Three idlers in a row carry power down a narrow leg to a soil cutter. I want one gear for all three places, 600 a year.

Measured along the leg from the driving shaft, the idlers stand at 100, 215 and 330 mm and the output shaft at 450. The driving pinion has 17 teeth and the output gear 25, both module 5, 20° pressure angle, 30 mm wide. Each idler turns on a fixed pin through a 35 × 72 × 23 roller bearing, an NUP2207 with C3 clearance, centred in the leg. The leg's walls are 18 mm either side of centre, and its front and back walls stand 70 mm from the line of the gear axes.

When the cutter jams, the drive slips at 700 N m on the output shaft. Speed is up to 550 rpm, in splashed oil. There is no room for a circlip outside the bearing.

Centre distances of 100, 115 and 120 mm at module 5 all fit 23 teeth, so one gear serves three places. It is 125 mm across the tips and 30 mm wide, with 3 mm to each wall.

At slip the tooth force is 700 N m / 62.5 mm = 11.2 kN. Bending is 11,200 / (30 × 5 × 0.33) = 226 MPa, and an idler's teeth bend both ways every turn. That calls for 16MnCr5, hobbed and case-hardened. About 15 mm of metal remains between tooth roots and bearing.

The bearing takes both meshes, 22 kN, on a turning outer ring that would creep in a loose seat. The bore is therefore ground to 71.965 mm, 0.035 mm tight. A 65 mm lip, 3.5 mm wide, stops the ring on one side; the press fit holds it on the other, without a circlip. The seat is open at that end for grinding and fitting.

CAD program (build123d, mm):

```python
"""Idler gear."""

from math import acos, atan2, cos, degrees, dist, hypot, pi, radians, sin, tan
from build123d import *

LEAD_IN = 0.8
IDLER_GRIP = 0.035  # P6 bore: the tight fit keeps the loaded outer ring from creeping, and from sliding out at the open end
NUP2207 = (35, 72, 23)
IDLER_SEAT = NUP2207[1] - IDLER_GRIP
MODULE = 5
BACKLASH = 0.2
TRAIN_W = 30
Z_IDLER = 23


def polar(radius, angle, centre=(0, 0)):
    return (centre[0] + radius * cos(radians(angle)), centre[1] + radius * sin(radians(angle)))


def heading(a, b):
    return degrees(atan2(b[1] - a[1], b[0] - a[0]))


def closed(edges):
    face = Face(Wire(edges))
    return face if face.normal_at().Z > 0 else -face


def chained(stations):
    """Edges round a loop of stations, each a sharp point or the three points of an arc."""
    edges = []
    for here, following in zip(stations, stations[1:] + stations[:1]):
        if len(here) == 3:
            edges.append(Edge.make_three_point_arc(*here))
        if (Vector(here[-1]) - Vector(following[0])).length > 1e-6:
            edges.append(Edge.make_line(here[-1], following[0]))
    return edges


def outline(*corners):
    """A polygon of corners (u, v) or (u, v, radius)."""
    stations = []
    for k, corner in enumerate(corners):
        here = Vector(*corner[:2])
        if len(corner) == 2 or not corner[2]:
            stations.append([here])
            continue
        back, ahead = ((Vector(*corners[n % len(corners)][:2]) - here).normalized() for n in (k - 1, k + 1))
        half, radius = acos(back.dot(ahead)) / 2, corner[2]
        crown = (back + ahead).normalized() * (radius / sin(half) - radius)
        stations.append([here + back * radius / tan(half), here + crown, here + ahead * radius / tan(half)])
    return closed(chained(stations))


def turned(start, outside, inside=(), edge=LEAD_IN):
    """Half the section of a turned piece from z = start: steps (diameter, up to z), with every proud corner chamfered."""
    def side(steps):
        starts = [start, *(z for _, z in steps)]
        return [(d / 2, z) for (d, end), begin in zip(steps, starts) for z in (begin, end)]

    points, corners = side(outside) + side(inside or [(0, outside[-1][1])])[::-1], []
    for before, here, after in zip(points[-1:] + points, points, points[1:] + points[:1]):
        proud = (heading(here, after) - heading(before, here)) % 360 < 180
        if edge and proud and here[0] and min(dist(before, here), dist(here, after)) > 2.2 * edge:
            corners += [polar(edge, heading(here, before), here), polar(edge, heading(here, after), here)]
        else:
            corners.append(here)
    return Plane.XZ * outline(*corners)


def flank(module, count, radius, backlash):
    """Half the angle that a 20 degree involute tooth spans at a radius."""
    pressure = radians(20)
    local = acos(min(module * count / 2 * cos(pressure) / radius, 1))
    return degrees((pi / 2 - backlash / module) / count + tan(pressure) - pressure - tan(local) + local)


def root_fillet(module, count, backlash, slope):
    """Radius and angle of the point that the hob's rounded corner cuts at that slope."""
    pressure, pitch, corner = radians(20), module * count / 2, 0.18 * module
    depth = 1.25 * module - corner
    rolled = depth * tan(radians(slope))
    centre = pi * module / 4 - backlash / 2 + depth * tan(pressure) + corner / cos(pressure)
    sideways, outward = rolled + corner * sin(radians(slope)), pitch - depth - corner * cos(radians(slope))
    return hypot(sideways, outward), degrees((centre + rolled) / pitch - atan2(sideways, outward))


def tooth_gaps(module, count, backlash):
    """The gaps that a hob cuts; the first tooth stands on +x."""
    radii = [module * (count / 2 + height) for height in (-0.35, 0, 0.5, 1.05)]
    side = [*(root_fillet(module, count, backlash, slope) for slope in (0, 35, 52, 62)), *((r, flank(module, count, r, backlash)) for r in radii)]
    lower, upper = [Vector(polar(r, angle)) for r, angle in side], [Vector(polar(r, 360 / count - angle)) for r, angle in side]
    gap = closed([Edge.make_spline(lower), Edge.make_three_point_arc(lower[-1], polar(side[-1][0], 180 / count), upper[-1]),
                  Edge.make_spline(upper[::-1]), Edge.make_three_point_arc(upper[0], polar(side[0][0], 180 / count), lower[0])])
    return [Rot(0, 0, k * 360 / count) * gap for k in range(count)]


def tip_diameter(count):
    return MODULE * (count + 2)


def pad(sketch, start, end, plane=Plane.XY, mode=Mode.ADD):
    faces = sketch if isinstance(sketch, list) else sketch.faces()
    extrude([plane.offset(start) * face for face in faces], end - start, dir=plane.z_dir, mode=mode)


def pocket(sketch, start, end, plane=Plane.XY):
    pad(sketch, start, end, plane, Mode.SUBTRACT)


with BuildPart() as piece:
    revolve(turned(-TRAIN_W / 2, [(tip_diameter(Z_IDLER), TRAIN_W / 2)], [(65, -NUP2207[2] / 2), (IDLER_SEAT, TRAIN_W / 2)], 0.5), Axis.Z)
    pocket(tooth_gaps(MODULE, Z_IDLER, BACKLASH), -TRAIN_W / 2, TRAIN_W / 2)

result = piece.part
```
